The job: a sprung contact that grips one blade of an NH1 fuse and passes 250 A into a copper bar, in an unvented box that runs about 25 K above a 35 °C hall. Each fuse has two, so we need 12,000 a year.

Heights are from the bar's top face. The bar is 20 wide. The blade is 6 thick and 20 deep, its lower edge at 27, pushed in from above. The clip has 24 of length along the bar before it meets the fuse's body or the next screw, and 39 between plastic cheeks. A steel backing spring under the bar reaches up round the clip and presses on both sides at 33 to 39; between them they put about 133 N on each face of the blade. The bar has holes for two 4 mm rivets, 12 apart. Keep below 3 A/mm².

Both faces of the blade should carry current, so the clip is a U with two leaves. Each is 24 x 1.9 mm; together they give 91 mm² and 2.7 A/mm².

The strip is chromium copper. Pure copper would relax and lose its grip in a warm box, while this alloy keeps its spring and still conducts well. The steel spring backs it up. Silver plating keeps the contact resistance low.

The leaves lean in from a wider base and run straight from 29 to 41 mm, right where the spring presses. Above that they flare to 47 mm, so the blade finds its way in. Formed to 3.6 mm open at rest, they are spread to 6 by the fuse. At friction of 0.3, four leaves at 133 N hold a fuse with about 160 N.

Piercing and forming on a multi-slide suits 12,000 a year, with bends of one thickness inside.

The model, in build123d:

```python
"""Fuse clip. Drawn spread by its blade; at rest it is 3.6 open"""

from build123d import *

BLADE_T = 6
CLIP_T = 1.9
CLIP_L = 24
CLIP_H = 47
RIVET_PITCH = 12


def section(points, t, radius=None):
    """A bent sheet's section, from the corners of its middle line and its inside radius."""
    with BuildSketch() as s:
        with BuildLine():
            FilletPolyline(*points, radius=(radius or t) + t / 2)
        trace(line_width=t)
    return s.sketch


def both_sides(points):
    return [(-x, y) for x, y in reversed(points)] + points


leaf = (BLADE_T + CLIP_T) / 2
with BuildPart() as p:
    with BuildSketch(Plane.YZ):
        add(section(both_sides([(8.5, CLIP_T / 2), (leaf, CLIP_H - 18), (leaf, CLIP_H - 6), (leaf + 2.5, CLIP_H - 0.4)]), CLIP_T))
    extrude(amount=CLIP_L / 2, both=True)
    with GridLocations(RIVET_PITCH, 0, 2, 1):
        Hole(4.1 / 2, CLIP_T)

result = p.part
```
